Design the tubular line end of a high-purity gas valve. Measured from its joint with the valve body, its sealing bead must reach 20.05 mm. The body offers a round stub there, 8.4 mm outside and 6.6 mm bore, and its passage beyond narrows to 4.6 mm. The bead follows the 1/4 inch face seal standard: a ring 7.85 mm in diameter, 0.4 mm proud, biting a metal gasket. A nut with a 9.1 mm rear bore and a 12.9 mm inner bore surrounds the part; it pushes forward at 15.25 mm and must also slide back over the joint. Dry chlorine, hydrogen or inert gas passes through, from vacuum to 8.6 bar, and the joint must be helium tight. 10,000 are made a year.

I turn it from 316L bar, which welds to a stainless body and resists the gas. The joint is a square butt weld, so the end face copies the stub: 8.4 mm outside, 6.6 mm bore, 0.9 mm wall. Equal walls melt evenly. The small diameter also leaves 0.35 mm a side under the nut's 9.1 mm bore, room for the weld's crown.

Over the first 1.5 mm the outside tapers up to 8.9 mm, and the bore then closes to 4.6 mm through a 60° cone rather than a step that would hold gas. A collar 12.65 mm across and 1.5 mm long takes the nut's push and runs in its 12.9 mm bore with 0.125 mm a side. The bead has a 1 mm radius, and one pass finishes it from flank to flank, so no two cuts meet on the sealing line. Polishing then follows the ring, so no scratch crosses it.

CAD program (FreeCAD, mm):

```python
"""Gland."""

from math import radians, tan

import FreeCAD as App
import Part
from FreeCAD import Vector

BREAK = 0.3  # chamfer on plain edges
FACE_TO_FACE, TUBE_D, TUBE_BORE = 70.6, 8.9, 4.6
WELD_D, WELD_BORE, WELD_L, FLARE = 8.4, 6.6, 1.5, 60  # weld ends: wall 0.9, and the nut clears the crown
HEAD_D, HEAD_L, COLLAR_D, COLLAR_L = 11.4, 4.8, 12.65, 1.5
SEAL_BEAD_D, SEAL_BEAD_H, SEAL_BEAD_R = 7.85, 0.4, 1
BODY_AF = 30.5
GLAND_L = (FACE_TO_FACE - BODY_AF) / 2
FLARE_L = (WELD_BORE - TUBE_BORE) / 2 / tan(radians(FLARE / 2))


def half_section(*corners):
    """The section of a turned piece, from (diameter, height) corners."""
    points = [Vector(d / 2, 0, z) for d, z in corners]
    return Part.Face(Part.makePolygon(points + points[:1]))


back, face = GLAND_L - HEAD_L, GLAND_L - SEAL_BEAD_H
section = half_section((WELD_BORE, 0), (WELD_D, 0), (TUBE_D, WELD_L), (TUBE_D, back), (COLLAR_D, back),
                       (COLLAR_D, back + COLLAR_L), (HEAD_D, back + COLLAR_L), (HEAD_D, face - BREAK),
                       (HEAD_D - 2 * BREAK, face), (TUBE_BORE, face),
                       (TUBE_BORE, WELD_L + FLARE_L), (WELD_BORE, WELD_L))
gland = section.revolve(Vector(0, 0, 0), Vector(0, 0, 1), 360)

# bead that bites the gasket
bead = Part.makeTorus(SEAL_BEAD_D / 2, SEAL_BEAD_R, Vector(0, 0, GLAND_L - SEAL_BEAD_R))
gland = gland.fuse(bead).removeSplitter()

result = gland
Part.show(result)
```
